A small shaft carries a belt pulley's drive into the reducer that bends a robot's wrist. Zero is the reducer's fixed face; plus is toward the pulley.

Along the axis lie: a bearing of 5 mm bore from -25 to -21 mm; the reducer's wave generator from -12 to -2 mm, with a 6 mm bore that has a flat 2.57 mm from the axis; a bearing of 6 mm bore from -0.5 to 3.5 mm; and the pulley, 6 mm H7 bore, from 4.3 to 11.3 mm. Spacer tubes, 8 mm outside, fill the gaps between bearings and generator. The whole row must be held without end play.

The shaft turns at up to 4608 rpm and passes 0.34 N m at peak. Allow 100 N of belt load on the pulley. There is grease on the reducer's side. 1,000 a year.

Two bearing seats, a press seat and a drive flat on one slim shaft make this a turned part, with the flat and end thread milled and the seats ground. Stainless 303 needs no coating that would upset the fits.

A collar, 8 mm across, separates the pulley from the outer bearing. Everything on the other side is clamped against it by a screw in an M3 end thread. The shaft stops 0.3 mm short of the last bearing's face, so the screw's washer presses on the bearing ring and not on the shaft.

The end steps down to 5 mm for the small bearing; the rest is 6 mm. The pulley seat is 6.03 mm for the press fit. The flat, 2.55 mm from the axis, drives the generator.

The pulley's middle overhangs the bearing's by 6.3 mm. At 100 N that bends the 6 mm section with 32 × 630 / (π × 6³) = 30 MPa, which is low.

CAD program (build123d, mm):

```python
"""J5 pulley shaft. The reducer's fixed face, the brief's zero, lies at z = 34; +Z is toward the pulley."""

import math
from collections import namedtuple
from build123d import *

FRONT = (1, 0, 0)
LEFT = (0, 1, 0)
UP = (0, 0, 1)
DOWN = (0, 0, -1)
LEAD_IN = 0.5
PITCH = {3: 0.5, 4: 0.7, 5: 0.8, 6: 1, 8: 1.25, 10: 1.5}
TAP_DRILL = {3: 2.5, 4: 3.3, 5: 4.2, 6: 5, 8: 6.8, 10: 8.5}
DRILL_POINT = 0.3  # of the diameter
BEARINGS = {"6807": (35, 47, 7), "6805": (25, 37, 7), "6810": (50, 65, 7), "6706": (30, 37, 4), "686": (6, 13, 5), "MR126": (6, 12, 4), "695": (5, 13, 4)}
JOURNAL_GRIP = 0.005
FLAT_L = 25
FLAT_RECESS_DEPTH = 4
J5_FACE = -34
WRIST_SHAFT = 6
WRIST_PULLEY_Y = 38.3
WRIST_PULLEY_W = 7
PULLEY_GRIP = 0.03
SHIM = 1.5


def upward(face):
    return face if face.normal_at().Z > 0 else -face


def polygon(points, radius=0, inset=0):
    area = sum(a[0] * b[1] - a[1] * b[0] for a, b in zip(points, points[1:] + points[:1]))
    points = [Vector(*p) for p in (points if area > 0 else points[::-1])]
    inward = [Vector(UP).cross(b - a).normalized() for a, b in zip(points, points[1:] + points[:1])]
    with BuildSketch() as sketch:
        Polygon(*[p + (inward[k - 1] + inward[k]) * inset / (1 + inward[k - 1].dot(inward[k])) for k, p in enumerate(points)], align=None)
    face = upward(sketch.face())
    return upward(face.fillet_2d(radius, face.vertices())) if radius else face


def oblong(u0, u1, v0, v1, radius=0):
    return polygon([(u0, v0), (u1, v0), (u1, v1), (u0, v1)], radius)


SKETCH_PLANES = {"x": (Plane.YZ, 1), "y": (Plane.XZ, -1), "z": (Plane.XY, 1)}
CUT = Mode.SUBTRACT


def placed(face, axis, level):
    plane, sense = SKETCH_PLANES[axis]
    return face.moved(plane.offset(sense * level).location)


def pad(face, axis, start, end, mode=Mode.ADD):
    """Extrudes a sketch along an axis, from one level to another."""
    way = Vector({"x": FRONT, "y": LEFT, "z": UP}[axis]) * math.copysign(1, end - start)
    extrude(placed(face, axis, start), abs(end - start), dir=way, mode=mode)


def turned(profile, mode=Mode.ADD):
    """Revolves a profile of (diameter, z) about Z."""
    revolve(Face(Wire.make_polygon([(d / 2, 0, z) for d, z in profile])), Axis.Z, mode=mode)


Holes = namedtuple("Holes", "name kind d depth way points above", defaults=(0,))


def drilled_depth(holes):
    return holes.depth + {"tap": 1.6 * PITCH.get(holes.d, 0), "ream": 0.7}.get(holes.kind, 0)


def drill_size(holes):
    return TAP_DRILL[holes.d] if holes.kind == "tap" else round(holes.d - 0.1, 1) if holes.kind == "ream" else holes.d


def hole_profile(holes):
    d, depth, core, deep = holes.d, holes.depth, drill_size(holes), drilled_depth(holes)
    if holes.kind == "seat":
        return [(0, 0), (d + 2 * LEAD_IN, 0), (d, -LEAD_IN), (d, -depth), (0, -depth)]
    wall = [(0, holes.above), (d, holes.above), (d, -(depth if holes.kind == "tap" else deep))]
    if holes.kind == "sink":
        return wall + [(0, -depth)]
    return wall + [(core, -depth), (core, -deep)] * (holes.kind == "tap") + [(0, -deep - DRILL_POINT * core)]


def bore(table):
    tools = []
    for holes in table:
        tool = Solid.revolve(Face(Wire.make_polygon([(d / 2, 0, z) for d, z in hole_profile(holes)])), 360, Axis.Z)
        tools += [tool.moved(Plane(point, z_dir=holes.way).location) for point in holes.points]
    if tools:
        add(tools, mode=CUT)


def journal(size):
    return BEARINGS[size][0] + JOURNAL_GRIP


def lathe_piece(shape, holes=()):
    outside, inside = shape
    with BuildPart() as piece:
        turned(outside + (inside[::-1] or [(0, outside[-1][1]), (0, outside[0][1])]))
        bore(holes)
    return piece.part


J5_OUT_Y = J5_FACE + FLAT_L
GENERATOR_HUB = (2, 12)  # from the flat reducer's face
SHAFT_COLLAR = 8
CLAMP_GAP = 0.3
WRIST_FLAT = 2.55
WRIST_JOURNAL, PULLEY_SEAT, PULLEY_END = journal("686"), WRIST_SHAFT + PULLEY_GRIP, WRIST_PULLEY_Y + WRIST_PULLEY_W
J5_BEARINGS = (-J5_OUT_Y, -J5_FACE - GENERATOR_HUB[0] + SHIM)
J5_SHAFT_END, J5_STEP = J5_BEARINGS[0] + CLAMP_GAP, J5_BEARINGS[0] + FLAT_RECESS_DEPTH + 1.5
J5_FLATS = [(J5_STEP - 0.2, J5_BEARINGS[1] - 1)]


def pulley_end(collar):
    return [(WRIST_JOURNAL, collar), (SHAFT_COLLAR, collar), (SHAFT_COLLAR, WRIST_PULLEY_Y), (PULLEY_SEAT, WRIST_PULLEY_Y),
            (PULLEY_SEAT, PULLEY_END - 0.5), (WRIST_SHAFT - 0.5, PULLEY_END)]


J5_SHAFT = ([(journal("695") - 0.6, J5_SHAFT_END), (journal("695"), J5_SHAFT_END + 0.3), (journal("695"), J5_STEP), (WRIST_JOURNAL, J5_STEP + 0.5),
             *pulley_end(J5_BEARINGS[1] + BEARINGS["MR126"][2])], [])
J5_SHAFT_HOLES = [Holes("end thread", "tap", 3, 8, DOWN, [(0, 0, J5_SHAFT_END)])]
shape = J5_SHAFT
flats = J5_FLATS
holes = J5_SHAFT_HOLES

with BuildPart() as shaft:
    add(lathe_piece(shape, holes))
    for start, end in flats:
        pad(oblong(WRIST_FLAT, 5, -5, 5), "z", start, end, CUT)

result = shaft.part
```
